A toy quadcopter carries its cell in the belly, and the owner opens the bay by thumb for every charge. We need the door.

Measure from the middle of the opening, up from the outer skin; the nose is at -y.
- Opening: 58.8 mm across the craft, 42 fore and aft, corners of 2 mm radius. The skin curves across the craft at 150 mm radius. Ledges 1 mm deep support both side ends.
- Catches: windows in the rear wall at x = 10.6 (10 wide) and -11 (7 wide), and a 15 mm one mid-front. Their sills are 2.2 mm up; they are at least 1.7 mm deep.
- Cell: 54 × 30 × 9 mm, 31 g, centred at y = -1.2, flat face 4.1 mm up. Foam above it presses down with 6 N.
- A connector lies at y = 18, underside 4.7 mm up.
- A later 15 g camera needs a flat of 18 × 20 mm outside.

Landings reach 10 g.

On a 10 g landing the cell adds 0.031 × 98 = 3 N to the foam's 6 N, so the catches hold about 9 N, and the later camera adds 1.5 N. ABS is springy enough for a moulded-in latch and stiff enough for a 1 mm door, so one moulding does the whole job.

The door is 58.4 × 41.6 mm, 0.2 mm clear all round, and follows the belly's curve. Two 6 mm wide tongues hook behind the rear wall. At the front a U-shaped spring, 14 mm wide and 1.2 mm thick, stands up in the gap between cell and wall. The fold gives it length to bend where a straight latch would be short and stiff. Its 0.8 mm barb has a flat underside, so the cell's weight cannot cam it open. I expect about 6 N at the thumb, to be tested.

Six ribs, 27 mm long, carry the cell on its flat face, and a seventh supports the connector. Outside, a raised plate hollowed from behind gives the camera its flat. The door also has four slots.

The model, in CadQuery:

```python
"""Battery door. Here z = 0 lies 29.8 mm above the outer skin at the middle of the opening."""

import math
import cadquery as cq

WALL = 0.9
DRAFT = 1
CORNER_R, FOOT_R = 0.5, 0.3  # inside corners between walls, and at the feet of ribs behind a face that shows
BELLY, BELLY_R = -29.8, 150
BAY_W = 42
BAY_ROOF = -14.7
DOOR_L, DOOR_GAP, DOOR_T = 58.4, 0.2, 1
PLATE_L, PLATE_W, PLATE_BOTTOM = 21, 24, -31.7
DOOR_SLOTS = ((-20, 0, 3.6, 21), (18, 0, 2.4, 21), (23.5, 0, 2.4, 21), (0, 16, 22, 1.4))  # x, y, length, width
LEDGE, TONGUE_X, TONGUE_W = -27.6, 11, 6
LATCH_W, LATCH_T, LATCH_TOP, BARB = 14, 1.2, -19.5, 0.8  # opens with about 6 N
CELL_W = 30
CELL_T = 9
CELL_Y = -1.2
CATCH = LEDGE + 0.2  # underside of barb and tongues
CELL_ROOM = 2
CELL_Z = BAY_ROOF - CELL_ROOM - CELL_T
CELL_PLAY = 0.3
FENCE_T = 1.1
BEARER_XS, BEARER_L = (12, 15.5, 25.6), 27  # ribs of the door under the cell's flat face
POWER_SIZE = (20, 5.2, 10.2)
POWER_Y = 17.95
POWER_Z = -20


def block(length, width, z0, z1, draft=0, corner=0, edge=0):
    """A block of this size at z0 that narrows toward z1 by its draft, with the radii of its corners and of its far edge."""
    inset = abs(z1 - z0) * math.tan(math.radians(draft))
    near = cq.Sketch().rect(length, width)
    far = cq.Sketch().rect(length - 2 * inset, width - 2 * inset)
    if corner:
        near = near.vertices().fillet(corner).reset()
        far = far.vertices().fillet(corner - inset).reset()
    solid = (
        cq.Workplane("XY", origin=(0, 0, z0))
        .placeSketch(near, far.moved(cq.Location(cq.Vector(0, 0, z1 - z0))))
        .loft(ruled=True)
    )
    if edge:
        solid = solid.faces(">Z" if z1 > z0 else "<Z").edges().fillet(edge)
    return solid


def belly(inset=0):
    """The cylinder on which door and door frame lie."""
    return cq.Workplane("XZ", origin=(0, 50, BELLY + BELLY_R)).circle(BELLY_R - inset).extrude(100)


def feet(body, inset, y0, y1):
    """The edges on the door's skin, inside its outline, that have their middle between y0 and y1."""
    def on_skin(edge):
        middle = edge.positionAt(0.5)
        radius = math.hypot(middle.x, middle.z - BELLY - BELLY_R)
        return abs(radius - BELLY_R + inset) < 0.01 and abs(middle.x) < DOOR_L / 2 - 2 and y0 < middle.y < y1

    return body.edges().filter(on_skin)


LATCH_ROOT, LATCH_BOW = CELL_Y - CELL_W / 2 - CELL_PLAY, LATCH_T + 0.55


def latch_outline():
    """The door's U-shaped spring in y and z: inner leg, bow, and outer leg with barb and thumb tab."""
    edge, middle, top = -BAY_W / 2 + DOOR_GAP, LATCH_ROOT - 0.25 - LATCH_BOW, LATCH_TOP - LATCH_BOW
    gap = LATCH_BOW - LATCH_T
    return (
        cq.Workplane("YZ")
        .moveTo(LATCH_ROOT, BELLY + 0.5)
        .lineTo(middle + LATCH_BOW, top)
        .threePointArc((middle, LATCH_TOP), (middle - LATCH_BOW, top))
        .lineTo(edge + 0.3, CATCH + 2.8)
        .lineTo(edge - DOOR_GAP - BARB, CATCH + 0.5)
        .lineTo(edge - DOOR_GAP - BARB, CATCH)
        .lineTo(edge + 0.1, CATCH)
        .lineTo(edge + 0.1, BELLY - 1)
        .lineTo(edge + 0.1 + LATCH_T, BELLY - 1)
        .lineTo(middle - gap, top)
        .threePointArc((middle, LATCH_TOP - LATCH_T), (middle + gap, top))
        .lineTo(LATCH_ROOT - LATCH_T - 0.1, BELLY + 0.5)
        .close()
    )


def catch(outline, width):
    """A latch or tongue from its outline in y and z. Its sides lean in by 3 degrees, where the mould shuts on itself."""
    return outline.extrude(width, both=True).intersect(block(width, 2 * BAY_W, BELLY - 2, LATCH_TOP + 1, 3))


width, rear = BAY_W - 2 * DOOR_GAP, BAY_W / 2 - DOOR_GAP
latch = catch(latch_outline(), LATCH_W)
tongue = catch(
    cq.Workplane("YZ")
    .polyline([(rear - 1.3, BELLY + 1), (rear, BELLY + 1), (rear, CATCH), (rear + 1.5, CATCH),
               (rear + 1.5, CATCH + 0.65), (rear + 1, CATCH + 1), (rear - 1.2, CATCH + 1)])
    .close(),
    TONGUE_W,
)

# carry the cell and its plug
ribs = (
    cq.Workplane("XY")
    .pushPoints([(side * x, CELL_Y) for x in BEARER_XS for side in (1, -1)])
    .eachpoint(block(FENCE_T, BEARER_L, BELLY, CELL_Z, DRAFT, 0.5).val(), combine=True)
    .union(block(14, FENCE_T, BELLY, POWER_Z - POWER_SIZE[2] / 2, DRAFT, 0.5).translate((0, POWER_Y, 0)))
    .intersect(belly(DOOR_T / 2))
)

door = block(DOOR_L, width, BELLY - 1, BELLY + 5, 0, 1.9).intersect(belly()).cut(belly(DOOR_T))

# the raised plate for the later camera
plate = block(PLATE_L + 1, PLATE_W + 1, BELLY + 0.8, PLATE_BOTTOM, 12, 3, 0.8)
door = feet(door.union(plate), 0, -rear + 1, rear - 1).fillet(CORNER_R)
door = feet(door.union(ribs), DOOR_T, -rear + 1, rear - 1).fillet(FOOT_R)
door = door.cut(block(PLATE_L - 0.6, PLATE_W - 0.6, BELLY + 2, PLATE_BOTTOM + WALL, 12, 2.2, CORNER_R))

for x, y, length, wide in DOOR_SLOTS:
    door = door.cut(block(length, wide, BELLY - 1, BELLY + 5, 0, 0.5).translate((x, y, 0)))
door = door.cut(
    block(LATCH_W + 2.4, 2 * (rear + LATCH_ROOT - LATCH_T - 0.1), BELLY - 1, BELLY + 5).translate((0, -rear, 0))
)

door = door.union(latch)
for x in (TONGUE_X, -TONGUE_X):
    door = door.union(tongue.translate((x, 0, 0)))
inner_feet = feet(door, DOOR_T, LATCH_ROOT - 0.2, LATCH_ROOT + 0.1).add(feet(door, DOOR_T, rear - 1.5, rear - 1))
door = inner_feet.fillet(CORNER_R)

result = door
```
